We need a cover for the sloping opening of a motor's connection box. Inside, four stiff power leads of 4.5 mm turn from the socket down to the housing, and their bend rises about 21 mm above the opening.

z = 0 is the top of the pressed gasket; x runs along the slope. The box's rim goes from x = -53.5 to 39.5, 50.4 mm wide at the first end and 48.7 at the other. Its two M3 threads are at x = 0, y = ±21.5, 7.5 mm deep. The foam gasket below must be squeezed to 0.8 mm and no further.

Expect knocks, coolant and about 100 °C. Quantity: 3,000 a year.

The leads need height in the middle but not at the ends, so the lid is a hood that slopes up from a flange to a short ridge at 36.5 mm. The room inside reaches 33.3, well above the leads, under a 3.2 mm roof.

A380 die casting makes this in one shot and takes knocks. The hood's sides lean by 6 to 7 degrees and those of the room by 7 to 8, so it leaves a plain two-part die without slides.

Only two screws press a 93 mm long gasket, so the flange must not bend. It is 8.5 mm thick along the sides for that reason, and slopes off at both ends. Two pads, 7 x 3.9 mm, stand 0.8 below it at the screws and meet the box's metal; they set the foam's squeeze, however tight the screws are. The 3.4 mm screw holes are drilled in a jig. An M3 x 16 screw then reaches 16 - 8.5 - 0.8 = 6.7 mm into the box.

The model, in CadQuery:

```python
"""Box lid."""

import math
import cadquery as cq

BOX_W = 48.6
SPLIT_AT, SPLIT_ANGLE, SPLIT_ENDS = (-6, 30), 40, (-53.5, 39.5)
LID_FLANGE_T, LID_H, LID_SCREW_Y = 8.5, 36.5, 21.5
LID_PAD = (7, 3.9)
LID_PAD_Y = 22.55
GASKET_GAP = 0.8
CLEARANCE = {3: 3.4, 4: 4.5, 5: 5.5, 6: 6.6}


def polar(r, angle):
    return r * math.cos(math.radians(angle)), r * math.sin(math.radians(angle))


def tan(degrees):
    return math.tan(math.radians(degrees))


def outline(points, r=0):
    """A polygon, its corners rounded if a radius is given."""
    sketch = cq.Sketch().polygon(points + points[:1])
    return sketch.vertices().fillet(r) if r else sketch


SPLIT = cq.Plane(
    origin=(SPLIT_AT[0], 0, SPLIT_AT[1]),
    xDir=(polar(1, -SPLIT_ANGLE)[0], 0, polar(1, -SPLIT_ANGLE)[1]),
    normal=(polar(1, SPLIT_ANGLE)[1], 0, polar(1, SPLIT_ANGLE)[0]),
)


def box_half(z):
    """Half the box's width at a height; its walls lean out by their draft."""
    return BOX_W / 2 + z * tan(0.8)


def split_outline():
    """The box's rim, in the plane of the lid."""
    left, right = SPLIT_ENDS
    half = [box_half(SPLIT.toWorldCoords((s, 0, 0)).z) for s in SPLIT_ENDS]
    return outline([(left, -half[0]), (right, -half[1]), (right, half[1]), (left, half[0])], 1)


def ruled_loft(sections, r=0):
    """A ruled body through outlines given by height, each by its +y side."""
    sketches = [
        outline([(x, -y) for x, y in side] + side[::-1], r).moved(cq.Location((0, 0, z)))
        for z, side in sections.items()
    ]
    return cq.Workplane("XY").placeSketch(*sketches).loft(ruled=True)


def lid_casting():
    """A faceted hood on a flange; z = 0 lies on the gasket."""
    left, right = SPLIT_ENDS
    hood = {LID_FLANGE_T: [(-46.3, 19.4), (0, 18), (33.2, 19.6)], LID_H: [(-12, 15.3), (4.5, 14.8), (6.5, 14.9)]}
    room = {0: [(-46, 16.2), (35, 16.2)], LID_H - 3.2: [(-11, 11.9), (4.8, 11.7)]}
    contour = (
        cq.Workplane("XZ")
        .polyline([
            (left - 2, 0), (right + 2, 0), (right + 2, 0.5), (right, 1.5),
            (33.2, LID_FLANGE_T), (-46.3, LID_FLANGE_T), (left, 2.5), (left - 2, 1),
        ])
        .close()
        .extrude(30, both=True)
    )
    pad = (
        cq.Workplane("XY")
        .placeSketch(cq.Sketch().rect(*LID_PAD).vertices().fillet(0.8))
        .extrude(-GASKET_GAP, taper=5)
    )
    return (
        cq.Workplane("XY")
        .placeSketch(split_outline())
        .extrude(LID_FLANGE_T, taper=2)
        .intersect(contour)
        .union(ruled_loft(hood))
        .cut(ruled_loft(room, 2))
        .union(pad.translate((0, LID_PAD_Y, 0)))
        .union(pad.translate((0, -LID_PAD_Y, 0)))
    )


screw_holes = (
    cq.Workplane("XY")
    .pushPoints([(0, LID_SCREW_Y), (0, -LID_SCREW_Y)])
    .circle(CLEARANCE[3] / 2)
    .extrude(LID_FLANGE_T + 1, both=True)
)

result = lid_casting().cut(screw_holes)
```
